- Holds one motor and one rotor's bearings in a toy quadcopter, so that their gears stay in mesh although the thin shells flex.
- Datum: rotor axis x = 0, motor at negative x, z = 0 on the lower shell's screw bosses.
- Two bushes, 3 mm outside and 3 mm long, on the rotor axis: lower one's bottom face at z = -7.2, upper one's top face at 13.9.
- Motor: 7.0 mm can, 20 mm long, axis at x = -11.1, front face down at z = -7.1, with a 2.5 mm nose. Centres must hold within 0.1 mm.
- Shells clamp it in a 1.0 mm gap above z = 0, at 1.4 mm screws at (-5.6, ±11.5).
- Shell openings: 4.9 mm round the rotor axis, 9.0 mm round the motor's.
- The gear wheel below, 9.9 mm in radius, rises to z = -8.3, where its hub bears on the lower bush.
- Pinion on the motor's shaft: 3.5 mm across, top at z = -8.1.
- Gear cover, from z = -7 down: 4.2 mm inside radius round the motor's axis.
- Loads: 0.5 N of lift; 0.6 N at the teeth, 2.7 N in a jam.
- Damp air; 800,000 a year.

Gear centres must hold within 0.1 mm, so the bearing tower and the motor's sleeve are one injection moulding, joined by a 1 mm plate and a rib. Glass-filled PP is stiff and takes up almost no water, so damp does not shift the centres.

The tower is 4.6 mm across at its top, which leaves 0.8 mm round each bush. The bush seats are 2.97 mm across for a press fit.

The sleeve grips the can over its lowest 2.9 mm with a 6.92 mm bore. A closed ring would live at 0.08 / 6.92 = 1.2% hoop strain. A 1 mm slit through wall and floor, on the side away from the tower, lets it grip as a spring instead. It then opens away from the tower, so its bore is moulded 0.04 mm nearer, and the sprung motor lands on 11.1 mm.

The floor ends at z = -7.9, 0.4 mm above the lifted wheel. The ears are open forks round the two screws.

The model, in CadQuery:

```python
"""Motor holder. Bearing tower and motor sleeve in one moulding, so that the mesh does not depend on the shell. 
Glass-filled PP takes up almost no water."""

from math import radians, tan
import cadquery as cq

WALL = 0.8
DRAFT = 0.6
LEAD_IN = 0.35
GRIP = 0.08  # on the diameter, between the sleeve and the motor's can
CLEAR_D = 1.6
POD_BOTTOM = -7
MODULE = 0.3
PINION_TEETH = 9
WHEEL_TEETH = 65
CENTRES = MODULE * (PINION_TEETH + WHEEL_TEETH) / 2
MOTOR_D = 7
MOTOR_FACE = -7.1
BUSH_D = 3
BUSH_L = 3
BUSH_PROUD = 0.2
BUSH_GRIP = 0.03
TOWER_D, TOWER_TOP, TOWER_BOTTOM, TOWER_BORE, TOWER_PARTING = 4.6, 13.7, -7, 2.3, 3.4
SLEEVE_D, SLEEVE_TOP, SLEEVE_BOTTOM, SLEEVE_SLIT, MOTOR_SEAT, PINION_PASS_D = 8.7, 3.2, -7.9, 1, 2.9, 4
SLEEVE_X = GRIP / 2 - CENTRES  # the sleeve springs open away from the tower, and then holds the motor on its centres
HOLDER_PLATE, EAR_W, EAR_END = 1, 4.4, 1.1
POD_SCREW_R, POD_SCREW_ANGLE = 12.8, 116  # outside the gear cover


def post(d, tip, root, x=0, draft=DRAFT):
    """A round boss or core pin: d across at the height tip, wider by its draft toward root."""
    h = abs(root - tip)
    base = cq.Vector(x, 0, tip), cq.Vector(0, 0, root - tip)
    if draft:
        solid = cq.Solid.makeCone(d / 2, d / 2 + h * tan(radians(draft)), h, *base)
    else:
        solid = cq.Solid.makeCylinder(d / 2, h, *base)
    return cq.Workplane(obj=solid)


def rib(xs, ys, tip, root, draft=DRAFT):
    """A rectangular rib, pad or pocket between xs and ys at the height tip."""
    grow = abs(root - tip) * tan(radians(draft))
    length, width = abs(xs[1] - xs[0]), abs(ys[1] - ys[0])
    return (
        cq.Workplane("XY", origin=(sum(xs) / 2, sum(ys) / 2, tip))
        .rect(length, width)
        .workplane(offset=root - tip)
        .rect(length + 2 * grow, width + 2 * grow)
        .loft(ruled=True)
    )


def about(width, middle=0):
    return middle - width / 2, middle + width / 2


turn = cq.Location((0, 0, 0), (0, 0, 1), POD_SCREW_ANGLE)
ear = [(turn * cq.Location((POD_SCREW_R + EAR_END, y, 0))).toTuple()[0][:2] for y in about(EAR_W)]
half = [(3.4, 1.6), *ear, (-CENTRES, SLEEVE_D / 2 - 0.6)]
slots = (
    cq.Workplane("XY")
    .polarArray(POD_SCREW_R + EAR_END, POD_SCREW_ANGLE, 360 - 2 * POD_SCREW_ANGLE, 2)
    .slot2D(2 * EAR_END + CLEAR_D, CLEAR_D)
    .extrude(HOLDER_PLATE)
)
plate = (
    cq.Workplane("XY")
    .polyline(half + [(x, -y) for x, y in reversed(half)])
    .close()
    .extrude(HOLDER_PLATE)
    .edges("|Z")
    .filter(lambda e: e.Center().x > -CENTRES + 1)
    .fillet(0.8)
    .cut(slots)
)

holder = (
    plate
    .union(post(TOWER_D, TOWER_TOP, 0))
    .union(post(TOWER_D + 0.12, TOWER_BOTTOM, 0))
    .union(rib((-CENTRES + SLEEVE_D / 2 - 0.4, -TOWER_D / 2 + 0.3), about(WALL), -4.5, 0))
    .union(post(SLEEVE_D + 0.05, SLEEVE_TOP, 0, SLEEVE_X))
    .union(post(SLEEVE_D, POD_BOTTOM, 0, SLEEVE_X))
    .union(post(MOTOR_D - 0.2, SLEEVE_BOTTOM, POD_BOTTOM, SLEEVE_X, draft=40))
    .cut(post(MOTOR_D - GRIP, MOTOR_FACE, SLEEVE_TOP, SLEEVE_X, draft=0))
    .cut(post(MOTOR_D, MOTOR_FACE + MOTOR_SEAT, SLEEVE_TOP, SLEEVE_X))
    .cut(post(MOTOR_D - 0.1, SLEEVE_TOP - LEAD_IN, SLEEVE_TOP, SLEEVE_X, draft=40))
    .cut(post(PINION_PASS_D, SLEEVE_BOTTOM, MOTOR_FACE, SLEEVE_X, draft=0))
)
for end in (SLEEVE_TOP, SLEEVE_BOTTOM):  # slit through wall and floor, so that it grips as a spring
    holder = holder.cut(rib((SLEEVE_X - SLEEVE_D, SLEEVE_X), about(SLEEVE_SLIT), MOTOR_FACE, end))
for end, inward in ((TOWER_TOP, -1), (TOWER_BOTTOM, 1)):
    holder = (
        holder
        .cut(post(TOWER_BORE, TOWER_PARTING, end))
        .cut(post(BUSH_D - BUSH_GRIP, end + inward * (BUSH_L - BUSH_PROUD), end, draft=0))
        .cut(post(BUSH_D - 0.2, end + inward * 0.4, end, draft=30))
    )

result = holder
```
